- Couples two axles end to end, so that the cranks at their far ends keep their angle to each other.
- Axles: square, 4.4 mm over the flats, 5.8 mm over the corners. Their ends stop 0.1 mm on either side of the sleeve's middle, which is the datum.
- Along the axis: one supporting beam's face is 10.1 mm from the datum, the other's 20.1 mm on the other side.
- Across: a gear of 26.8 mm diameter turns on a parallel axis 20 mm away.
- Torque: at most 0.6 N m, in either direction.
- A child pushes it on by hand and should see that both axles are fully in.
- Dry, indoor use. 100,000 a year.

The gear leaves at least 20 − 13.4 = 6.6 mm of radius. An 8.6 mm round sleeve keeps at least 2.3 mm clear of it. It is 19.8 mm long, so each axle enters by 9.8 mm and the nearer beam is still 0.2 mm away.

Each half has a 4.5 mm square socket. Crush ribs in its inner 5.6 mm bite the axle by 0.1 mm, so the first part of the push is easy and the last part grips.

A 1.6 mm square window crosses the middle and shows both axle ends. This is also the weakest place, as only the sleeve carries torque there. For a tube of 8.6 mm outside and 6 mm inside, 0.6 N m gives about 6 MPa. The window removes some 14% of the wall, so it is about 7 MPa on average. ABS carries that; the window's sharp corners see more, to be tested at a stall.

It is moulded lying down, with a core for the socket from each end.

The model, in build123d:

```python
"""Axle sleeve."""

from functools import cache
from build123d import *

GAP = 0.1  # each piece stays this far inside its cell of the grid
RIB, RIB_BITE, RIB_PLAY = 0.4, 0.1, 0.1  # crush ribs hold what a hand pushes together: half their width, what each gives, and the play beside them
PITCH = 10
AXLE_FLATS = 4.4
AXLE_LEAD = 0.4
SOCKET_FLATS = AXLE_FLATS + RIB_PLAY
SOCKET_R = 0.5
SOCKET_SEAT = 5.6
SLEEVE_D, SLEEVE_L, SLEEVE_WINDOW = 8.6, 2 * PITCH, 1.6
SIDES = (1, -1)


def socket_section(more=0):
    with BuildSketch() as section:
        RectangleRounded(SOCKET_FLATS + more, SOCKET_FLATS + more, SOCKET_R + more / 2)
    return section.sketch


@cache
def socket(floor, top):
    """The square hole for an axle, from z = floor to top; a crush rib on each flat grips it near the floor."""
    way = 1 if top > floor else -1
    with BuildPart() as cutter:
        extrude(socket_section(), amount=top - floor)
        with BuildSketch(), PolarLocations(AXLE_FLATS / 2 - RIB_BITE + RIB, 4):
            RegularPolygon(RIB, 4)
        extrude(amount=way * SOCKET_SEAT, mode=Mode.SUBTRACT)
    return cutter.part.moved(Pos(0, 0, floor))


with BuildPart() as sleeve:
    Cylinder(SLEEVE_D / 2, SLEEVE_L - 2 * GAP)
    chamfer(sleeve.edges().filter_by(GeomType.CIRCLE), AXLE_LEAD)
    add([socket(0, side * SLEEVE_L / 2) for side in SIDES], mode=Mode.SUBTRACT)
    Box(SLEEVE_WINDOW, PITCH, SLEEVE_WINDOW, mode=Mode.SUBTRACT)  # shows where the two axles meet

result = sleeve.part
```
